- Joins a toy-size gearmotor to a removable wheel on a school robot car.
- Distances run outward from the gearbox face, along the shaft.
- Motor shaft: nylon, 5.4 mm in diameter, 3.7 mm across two flats that start at 1 mm; the shaft ends at 9 mm. A boss 9 mm in diameter stands 0.4 mm proud round it.
- Wheel: a 12.2 mm hexagon socket from 21 to 26 mm, closed by a web 2.5 mm thick with a 3.4 mm hole on the axis. A washer 0.5 mm thick and a screw head fit outside the web.
- Torque: 0.08 N m at stall, both ways.
- The wheel's 3.5 N of weight acts at 21 mm, with 2.45 N sideways at a radius of 34 mm.
- It must not creep off the shaft, nor rub on the gearbox.
- 20,000 a year, used indoors.

The wheel wants a 12 mm hexagon, so the part starts as 12 mm hexagon bar in free-cutting brass, C360. The last 8 mm keep the bar's flats, and the rest is turned to 11.8 mm, just under them. The length is 25 mm.

Torque goes through the shaft's flats into a broached socket, 5.5 mm by 3.8 mm across the flats and 8 mm deep. The shaft's end stops on the socket's floor, which holds the coupling 1 mm off the gearbox face and 0.6 mm off the boss. The pilot hole runs 2 mm deeper, as room for the broach's chips. That room is about 29 mm³ and the whole socket sheds about 53 mm³ of brass, so it is broached in three strokes, to 5, 7 and 8 mm, and the 3.9 mm drill clears the chips after each.

A cross hole tapped M3 takes two set screws against the flats. They only keep the part on. M3 x 4 screws end just inside the body.

The outer end has an M3 thread 8 mm deep; an M3 x 8 wheel screw uses 5 mm. About 3 mm of solid brass is left between the two bores.

The part in CadQuery (millimetres):

```python
"""Coupling. z = 0 is its end next to the gearbox, 1 mm out from the gearbox face; z runs outward along the shaft."""

from math import cos, radians, tan
import cadquery as cq

M3 = 3
M3_CLEAR = 3.4
SHAFT_D, SHAFT_FLAT, SHAFT_OUT = 5.4, 3.7, 9
COUPLING_L, COUPLING_D, HEX_AF, HEX_L = 25, 11.8, 12, 8
COUPLING_BORE, COUPLING_FLAT = SHAFT_D + 0.1, SHAFT_FLAT + 0.1  # the socket for the TT shaft, whose flats carry the torque
COUPLING_MOUTH, PILOT_D, PILOT_L, COUPLING_TAP, COUPLING_DRILL = 6.1, 3.9, 10, 8, 10
HEX_NECK_D, HEX_TIP_D = 13, 11.6  # where the chamfers of the hexagon's corners start
COUPLING_GAP = 1
SET_SCREW_Z = 4.5
COUPLING_EDGE = 0.5
COUPLING_BORE_L = SHAFT_OUT - COUPLING_GAP  # the shaft's end stops on the socket's floor, with the coupling clear of the gearbox
TAP_DRILL = 2.5


def drilled_tip(d):
    return d / 2 / tan(radians(59))


def tapped_hole(thread, drilled):
    """A blind M3 hole from z = 0 upward, with its countersink and the drill's point."""
    return (
        cq.Workplane("XZ")
        .polyline([(0, 0), (M3_CLEAR / 2, 0), (M3 / 2, (M3_CLEAR - M3) / 2), (M3 / 2, thread), (TAP_DRILL / 2, thread), (TAP_DRILL / 2, drilled), (0, drilled + drilled_tip(TAP_DRILL))])
        .close()
        .revolve(360, (0, 0), (0, 1))
    )


def flatted(d, across, length):
    flats = cq.Workplane("XY").rect(2 * d, across).extrude(length)
    return cq.Workplane("XY").circle(d / 2).extrude(length).intersect(flats)


body, edge, neck, clear = COUPLING_D / 2, COUPLING_EDGE, COUPLING_L - HEX_L, HEX_AF / 2 + 1.5
hexagon = cq.Workplane("XY").polygon(6, HEX_AF / cos(radians(30))).extrude(COUPLING_L)
set_screw = cq.Workplane("XZ", origin=(0, 0, SET_SCREW_Z)).circle(M3 / 2).extrude(COUPLING_D, both=True)

coupling = (
    cq.Workplane("XZ")
    .moveTo(COUPLING_MOUTH / 2, 0)
    .lineTo(body - edge, 0)
    .lineTo(body, edge)
    .lineTo(body, neck - edge)
    .tangentArcPoint((body + edge, neck), relative=False)
    .lineTo(HEX_NECK_D / 2, neck)
    .lineTo(clear, neck + clear - HEX_NECK_D / 2)
    .lineTo(clear, COUPLING_L - clear + HEX_TIP_D / 2)
    .lineTo(HEX_TIP_D / 2, COUPLING_L)
    .lineTo(0, COUPLING_L)
    .lineTo(0, PILOT_L + drilled_tip(PILOT_D))
    .lineTo(PILOT_D / 2, PILOT_L)
    .lineTo(PILOT_D / 2, (COUPLING_MOUTH - PILOT_D) / 2)
    .close()
    .revolve(360, (0, 0), (0, 1))
    .intersect(hexagon)
    .cut(flatted(COUPLING_BORE, COUPLING_FLAT, COUPLING_BORE_L))
    .cut(tapped_hole(COUPLING_TAP, COUPLING_DRILL).rotate((0, 0, 0), (1, 0, 0), 180).translate((0, 0, COUPLING_L)))
    .cut(set_screw)
)

result = coupling
```
